- What it does: links the fork plate of a forklift to the small cylinder that shifts the forks sideways.
- Datum: the rear face of the fork plate, which is steel, 15 thick, with a 28 mm hole at this spot.
- The cylinder's rod ends in an eye, bore 16.5, which lies from 16 to 44 behind the datum. An M16 × 50 screw comes through the eye from the rear.
- A fixed frame plate begins 17.5 behind the datum, with a slot 62 high for the eye to move in.
- Force, sideways at the middle of the eye: about 7 kN in normal shifting; 22.6 kN if the forks are blocked and the cylinder pushes at full pressure.
- The cylinder must be replaceable without cutting anything.
- 200 pieces a year.

The fork plate is too thin to hold an M16 screw against a side force 30 mm away, so the thread goes into a turned boss of S355, welded into the plate.

Its body is 16 mm high, which brings it to the eye, and 38 mm across. The spigot is 27.8 mm in diameter and 12 mm long. It centres the boss in the plate and stops 3 mm short of the front face, leaving a recess for the weld.

A blocked push gives 22.6 kN × 30 mm = 678 N m. The body's shoulder bears on the plate 19 mm off the axis, so the spigot mainly holds it down, with 36 kN. The weld round its end, 3 mm deep, takes that on 262 mm² with about 136 MPa. This relies on the shoulder lying flat, so the boss must be pressed home before welding.

The M16 thread runs right through, 28 mm, and the screw uses 22 mm of it.

The model, in CadQuery:

```python
"""Shift boss."""

import cadquery as cq

SHIFT_BOSS = 16
SHIFT_SPIGOT = 28

spigot = (
    cq.Workplane("XY")
    .circle((SHIFT_SPIGOT - 0.2) / 2)
    .extrude(-12)
    .faces("<Z")
    .edges()
    .chamfer(1)
)

result = (
    cq.Workplane("XY")
    .circle(38 / 2)
    .extrude(SHIFT_BOSS)
    .faces(">Z")
    .edges()
    .chamfer(0.5)
    .union(spigot)
    .faces(">Z")
    .workplane(origin=(0, 0, 0))
    .hole(16)
)
```
